- Moving wall of a small air pump that delivers 0.4 bar of suction or pressure, at about 5,000 strokes a minute.
- Centre: held between a rod's head and a clamp plate, both 7 mm across, with a 0.9 mm gap between them and a 3.8 mm neck through the middle. The head carries its own sealing bead.
- Edge: lies in a seat 20 mm across and 1.2 deep, round a 16 mm opening. A flat plate closes the seat, with a 16 mm chamber above the opening, 2.2 mm deep.
- Motion: 0.8 mm either way from level, while the centre tilts up to 3.4 degrees.
- Room air only, no oil. 10,000 a year.

It has to bend millions of times without being stretched, so I mould it in silicone at mid stroke, with a thin web between two thick clamped zones.

The web is 0.5 mm thick and arched 0.9 mm toward the chamber. Between its ends, 4.1 mm apart, the arch measures about 4.6 mm. At 0.8 mm of stroke the straight distance is only 4.2 mm, so the web rolls and never pulls tight, even with the tilt added. The arch rises 0.7 mm above the plate's face, well inside the 2.2 mm chamber.

The hub is 0.9 mm thick to fill the gap at the rod. The rim is 1.5 mm thick in a 1.2 mm seat, which squeezes it 20% and seals the edge without glue. Its outside is 19.6 mm, so it drops into the seat. Hub and rim both taper toward the web, so that the bending doesn't gather at a sharp corner.

The part in FreeCAD (millimetres):

```python
"""Diaphragm. Moulded at mid stroke: a clamped hub, a thin rolling web, and a rim with a sealing bead."""

import FreeCAD as App
import Part
from FreeCAD import Vector

PLAY = 0.2
RIM_D = 20
RIM_T = 1.5
CHAMBER_D = 16
PISTON_D = 7
DIAPHRAGM_T = 0.9
WEB_T = 0.5
ROLL_H = 0.9

hub, wall, rim, mid = PISTON_D / 2, CHAMBER_D / 2, RIM_D / 2 - PLAY, -DIAPHRAGM_T / 2


def revolved(wire):
    return Part.Face(wire).revolve(Vector(0, 0, 0), Vector(0, 0, 1), 360)


def ring(*points):
    corners = [Vector(x, 0, z) for x, z in points]
    return revolved(Part.makePolygon(corners + corners[:1]))


hub_ring = ring((1.9, 0), (1.9, -DIAPHRAGM_T), (hub, -DIAPHRAGM_T), (hub + 0.5, mid), (hub, 0))
rim_ring = ring((wall, 0), (wall - 0.5, mid), (wall, -DIAPHRAGM_T), (wall + PLAY, -DIAPHRAGM_T), (wall + PLAY, -RIM_T),
                (rim, -RIM_T), (rim, 0))

# The web follows an arc and has round ends, which sink into the hub and the rim
start, top, end = Vector(hub + 0.2, 0, mid), Vector((hub + wall) / 2, 0, mid + ROLL_H), Vector(wall - 0.2, 0, mid)
centre = Part.Circle(start, top, end).Center
a = (start - centre).normalize() * (WEB_T / 2)
b = (end - centre).normalize() * (WEB_T / 2)
up = Vector(0, 0, WEB_T / 2)
web = revolved(Part.Wire([
    Part.Arc(start + a, top + up, end + b).toShape(),
    Part.Arc(end + b, end + Vector(b.z, 0, -b.x), end - b).toShape(),
    Part.Arc(end - b, top - up, start - a).toShape(),
    Part.Arc(start - a, start + Vector(-a.z, 0, a.x), start + a).toShape(),
]))

result = hub_ring.multiFuse([web, rim_ring]).removeSplitter()
Part.show(result)
```
